Fingers must stay out of the gap between the moving piston block and the fixed cylinder block of a pipettor, but users want to see the pistons. Design a cover that rides on the piston block.

Datum: middle of the piston block's front upper edge; y back, z up. Both blocks are 132 mm wide with front faces at y 0. The piston block has M4 threads in its front at x ±35, z -6, with 0.8 mm washers on them. It rises 21 mm and sinks 8.5 mm from its zero position. At zero, the lower block spans z -92 to -49, and the gap above it must stay covered throughout. Lever arms swing past at x ±71, and pivot collars stand out from y 97 backward.

It is cleaned with 70% ethanol. 200 a year.

Clear and wiped with ethanol rules out acrylic, which crazes. I take 2 mm PET sheet, laser-cut and bent hot into a U.

The inside is 134 mm wide, 1 mm clear of the blocks on each side. The outside is 138 mm, which leaves 2 mm to the lever arms. The bends have an inner radius of 2.5 mm, more than the sheet's thickness.

Height follows from the stroke. At the top the lower block's upper face is at z -49 - 21 = -70 from the guard's edge, so an 80 mm skirt still overlaps it by 10 mm. At the bottom of travel the skirt stays above the block's underside.

The sides run back 90 mm and end about 8 mm before the pivot collars, with their rear corners rounded to 4 mm. Two 4.5 mm holes take the screws, and each side has a 26 mm hole.

The model, in build123d:

```python
"""Guard. Its origin is the middle of the inner front face's upper edge."""

from build123d import *

CLEAR = {2: 2.4, 2.5: 2.9, 3: 3.4, 4: 4.5, 5: 5.5}
SIDES = (-1, 1)


def pairs(x, *ys):
    """Places to the left and right of the middle."""
    return [(s * x, y) for y in ys for s in SIDES]


HEAD_R = 4
UPPER_H = 38
GUARD_T = 2
GUARD_R = 2.5
GUARD_W = 134
GUARD_DEEP = 90
GUARD_H = 80
FINGER_D, FINGER_Y, FINGER_Z = 26, 72, -20
GUARD_SCREWS = pairs(35, UPPER_H - 6)
UP = (0, 0, 1)
FRONT = (0, -1, 0)
UNDER = (Align.CENTER, Align.CENTER, Align.MAX)


def at(x, y, z, out=UP):
    return Location(Plane((x, y, z), z_dir=out))


def upright(points, y, out=FRONT):
    """Places (x, z) on a front or back face."""
    return [at(x, y, z, out) for x, z in points]


def shifted(points, by):
    return [(x + by[0], y + by[1]) for x, y in points]


def drill(places, d, deep):
    with Locations(*places):
        Cylinder(d / 2, deep, align=UNDER, mode=Mode.SUBTRACT)


with BuildPart() as guard:
    with BuildSketch():
        with Locations((0, -GUARD_T)):
            RectangleRounded(GUARD_W + 2 * GUARD_T, 2 * GUARD_DEEP, GUARD_R + GUARD_T, align=(Align.CENTER, Align.MIN))
        RectangleRounded(GUARD_W, 2 * GUARD_DEEP, GUARD_R, align=(Align.CENTER, Align.MIN), mode=Mode.SUBTRACT)
        split(bisect_by=Plane.XZ.offset(-GUARD_DEEP))
    extrude(amount=-GUARD_H)
    fillet(guard.edges().filter_by(Axis.X).group_by(Axis.Y)[-1], HEAD_R)
    drill(upright(shifted(GUARD_SCREWS, (0, -UPPER_H)), -GUARD_T), CLEAR[4], GUARD_T)
    drill([at(s * GUARD_W / 2, FINGER_Y, FINGER_Z, (-s, 0, 0)) for s in SIDES], FINGER_D, GUARD_T)

result = guard.part
```
